- A finger guard over the open doorway of a delivery robot. It hides the turning arm and gears that carry the door.
- Datum: the door's axis, on top of the roof plate; angles from the front.
- Roof plate: round edge at radius 189 mm, M3 threads at radius 180, at -40, 0 and 40 degrees.
- Arm: its edge sweeps at radius 182, its underside 23 mm up.
- Door leaf: its inner wall sweeps past no closer than radius 190, and its top flange passes over at 26 mm.
- The head plate closes the space at 38 mm.
- A lock stands on the roof plate from 49.7 degrees on.
- The door's drive is limited to 25 N at the leaf's edge.
- Load: a hand that pulls with 50 N at the top edge.
- Seen by guests. Yearly need: 3,000.

Only a narrow ring is free between the arm's edge at 182 mm and the leaf at 190. A curved wall 3 mm thick at the foot and 2.2 mm at the top, with its outside at radius 188.5, fits there, about 4 mm from the arm's edge and 2 mm from the leaf.

It is 23 mm high and ends 3 mm under the leaf's flange. The 15 mm above it must stay open for the flange, so the guard makes a finger climb over it but does not seal the gap. Arm and gears turn level with this gap: a low eye can see them through it, and a finger can reach the arm. What protects the finger there is the drive's limit of 25 N at the leaf's edge, which must not be raised. Nor does the guard fully hide arm and gears, as it should. It cannot rise into the flange's way, so the arm's designer is asked for black-passivated zinc and the large gear's for black acetal, which makes them hard to see in the dark gap.

A foot 14 mm deep turns inward under the arm, where guests do not see its three screws. The arc covers ±48 degrees and stops short of the lock.

50 N at the top, 20 mm above the foot, gives 13 MPa over 50 mm of wall, which ABS bears easily. A radius of 1.5 mm fills the corner. Wall and foot draw from a plain two-part mould, the wall's curved faces with 1 degree of draft. The arc's two ends lean in by 1 degree too, which takes 0.4 mm off each at the top: upright, they would scrape along the mould over their full 23 mm.

The part in OpenSCAD (millimetres):

```openscad
// Valance. Hinders fingers in the open doorway from reaching the door's arm and gears; the gap above it stays open.

$fn = 96;

WALL = 3;
COVE = WALL / 2;
PLATE_T = 3;
ROOF_Z = 838;
ROOF_TOP = ROOF_Z + PLATE_T;
CLEAR_3 = 3.4;  // clearance hole, ISO 273
DRAFT = 1;

DOOR_TOP = 870;

ARM_Z = DOOR_TOP - WALL - PLATE_T;
VALANCE_R = 188.5;
VALANCE_HALF = 48;
VALANCE_FOOT = 14;
VALANCE_SCREW_R = 180;
VALANCE_SCREWS = [-40, 0, 40];  // angles round the door's axis, from the front toward +x

r = VALANCE_R;
top = ARM_Z - ROOF_TOP;
lean = top * tan(DRAFT);
eps = 1;

module section() {
    offset(r = -COVE, $fn = 96)
        offset(delta = COVE)
            polygon([
                [r - VALANCE_FOOT, 0],
                [r, 0],
                [r - lean, top],
                [r - WALL + lean, top],
                [r - WALL, WALL],
                [r - VALANCE_FOOT, WALL]
            ]);
}

// Everything beyond the end at +x, which leans inward by the draft
module end_cut() {
    rotate([0, 0, VALANCE_HALF])
        rotate([0, -DRAFT, 0])
            translate([0, -r - 10, -eps])
                cube([10, r + 10, top + 2 * eps]);
}

module valance() {
    difference() {
        rotate([0, 0, -91 - VALANCE_HALF])
            rotate_extrude(angle = 2 * VALANCE_HALF + 2, $fn = 360)  // a degree too long at each end
                section();

        // cut back to ends with draft
        end_cut();
        mirror([1, 0, 0]) end_cut();

        for (angle = VALANCE_SCREWS)
            rotate([0, 0, angle])
                translate([0, -VALANCE_SCREW_R, -eps])
                    cylinder(d = CLEAR_3, h = WALL + 2 * eps);
    }
}

valance();
```
